This cover closes the top of a robot's pedestal and carries its emergency stop. Datum: waist axis at floor level, y forward, mm.

- It continues the covers below, which at z = 494 are 368 wide, reach 146 forward and end in a flat back at y = -190.
- A trim ring, 218 wide, lies on it at z = 649.
- Four M4 screws at (±64, ±64) clamp ring and cover onto supports that end at z = 646.
- The waist joint, 100 across, rises through the top. A 6 mm setting pin at x = 61 must pass too.
- Stop button at x = 0, z = 545, facing back: 22.3 hole, 40 mm head standing 39 out, 47 deep inside. The column's rear is at y = -80. Passers-by must not knock the button.
- 230 V equipment lies inside.
- 100 a year.

With mains inside, the plastic should not feed a flame, so it is ABS of grade V0. A large, smooth shell at 100 a year suits vacuum forming, whose tool is a single-sided form.

The wall is 3 mm, which just fills the space between the supports at 646 and the ring at 649. From 368 mm at the bottom the body narrows steadily to the top, so it lifts off its form.

The button sits in a niche 84 mm wide. Its floor is at y = -144, 42 mm inside the flat back, which is at y = -186 at the button's height. A niche 30 mm deep would let the last 9 mm of the 39 mm head stand out, and a passer-by who brushes against the back could press it. At 42 mm the head ends 3 mm inside the back, where a palm still reaches it. Inside, the contacts end at y = -97, clear of the column by 17 mm. The niche runs out at the top and its floor leans 2°, so it makes no undercut.

A 134 mm opening clears the joint and leaves 3 mm outside the setting pin. It is cut on the router, and the screw holes and button hole are drilled.

The model, in CadQuery:

```python
"""Pedestal dome."""

import math
import cadquery as cq

WAIST_Z = 655  # output face of the waist gear
DECK_Z = 155
STOP_Y, STOP_Z, STOP_HOLE, NICHE_W, NICHE_Z, NICHE_LEAN = -144, 545, 22.3, 84, 505, 2  # STOP_Y: the niche's floor, so deep that the button's head ends inside the back
OUTPUT_Z = 19
MOUNT_Z = -30
FORM_R = 3
WALL = 3
DOME = [(494.2, 184, 204, 146, 2.6), (538, 180, 193, 143, 2.6), (580, 168, 175, 137, 2.6), (618, 145, 149, 126, 2.6), (649, 112, 114, 108, 2.5)]
DOME_HOLE = 134  # round the waist joint and its zero pin
BACK_Y = -220
BACK_LEAN = 5
COLUMN_Z = WAIST_Z - OUTPUT_Z + MOUNT_Z
BACK = cq.Plane(cq.Location((0, BACK_Y, DECK_Z), (1, 0, 0), 90 - BACK_LEAN))  # on the pedestal's flat back, z outward
CLEARANCE = {4: 4.5}
PILLARS = {"dome": 40}


def rounded_off(body, tool, radius):
    """The body less the tool, with a round where the two surfaces meet."""
    skins = (body.shells().val(), tool.shells().val())

    def on_both(edge):
        middle = cq.Vertex.makeVertex(*edge.positionAt(0.5).toTuple())
        return all(middle.distance(skin) < 0.01 for skin in skins)

    return body.cut(tool).edges().filter(on_both).fillet(radius)


def slope_at(places, k):
    """The slope at place k of the parabola through it and its neighbours."""
    first = min(max(k - 1, 0), len(places) - 3)
    (z0, a), (z1, b), (z2, c) = places[first:first + 3]
    low, high = (b - a) / (z1 - z0), (c - b) / (z2 - z1)
    return low + (high - low) * (2 * places[k][0] - z0 - z1) / (z2 - z0)


def smooth(rows, wall=0):
    """An upright body through rounded sections; with a wall, the room inside it, open at both ends."""
    sections = []
    reaches = [[half, back, front, *(2 ** (1 - 1 / full) * half * depth / math.hypot(half, depth) for depth in (back, front))] for _, half, back, front, full in rows]  # square and diagonal
    for k, (z, *_) in enumerate(rows):
        half, back, front, *diagonals = (
            size - wall * math.hypot(1, slope_at([(row[0], reach[i]) for row, reach in zip(rows, reaches)], k))
            for i, size in enumerate(reaches[k])
        )
        if wall:
            z += 0.1 * ((k == len(rows) - 1) - (k == 0))
        ends = [cq.Vector(half, 0, 0), cq.Vector(0, front, 0), cq.Vector(-half, 0, 0), cq.Vector(0, -back, 0)]
        quarters = []
        for a, b in zip(ends, ends[1:] + ends[:1]):
            pull = (4 * diagonals[(a + b).y > 0] * (a + b).Length / (a.Length * b.Length) - 4) / 3
            quarters.append(cq.Edge.makeBezier([p + cq.Vector(0, 0, z) for p in (a, a + b * pull, b + a * pull, b)]))
        sections.append(cq.Wire.assembleEdges(quarters))
    return cq.Workplane(obj=cq.Solid.makeLoft(sections))


def flat_backed(rows, wall=0):
    behind = cq.Workplane(BACK).workplane(offset=-wall).center(0, 275).rect(400, 650).extrude(100 + wall)
    return smooth(rows, wall).cut(behind)


def dome_body(wall=0):
    """With the niche of the stop button, which runs out at the top."""
    floor = STOP_Y - (STOP_Z - NICHE_Z + wall) * math.tan(math.radians(NICHE_LEAN)) + wall
    height = DOME[-1][0] - NICHE_Z
    spread = height * math.tan(math.radians(NICHE_LEAN))
    width, radius = NICHE_W + 2 * wall, 8 + wall
    low = cq.Sketch().rect(width, 100).vertices().fillet(radius)
    high = cq.Sketch().rect(width + 2 * spread, 100 + 2 * spread).vertices().fillet(radius + spread)
    niche = (
        cq.Workplane("XY", origin=(0, floor - 50, NICHE_Z - wall))
        .placeSketch(low, high.moved(cq.Location((0, 0, height))))
        .loft()
    )
    above = cq.Workplane("XY", origin=(0, 0, DOME[-1][0] - wall)).rect(400, 400).extrude(WAIST_Z - DOME[-1][0] + wall)
    body = flat_backed(DOME, wall).cut(above).faces(">Z").edges().fillet(FORM_R + WALL - wall)
    return rounded_off(body, niche, FORM_R + WALL - wall)


top = DOME[-1][0]
stop_hole = cq.Workplane("XZ", origin=(0, STOP_Y - 2, STOP_Z)).circle(STOP_HOLE / 2).extrude(-(WALL + 4))
joint_hole = cq.Workplane("XY", origin=(0, 0, top - 9)).circle(DOME_HOLE / 2).extrude(10)
screw_holes = (
    cq.Workplane("XY", origin=(0, 0, COLUMN_Z + PILLARS["dome"]))
    .rarray(128, 128, 2, 2)
    .circle(CLEARANCE[4] / 2)
    .extrude(13)
)
dome = dome_body().cut(dome_body(WALL)).cut(stop_hole).cut(joint_hole).cut(screw_holes)

result = dome
```
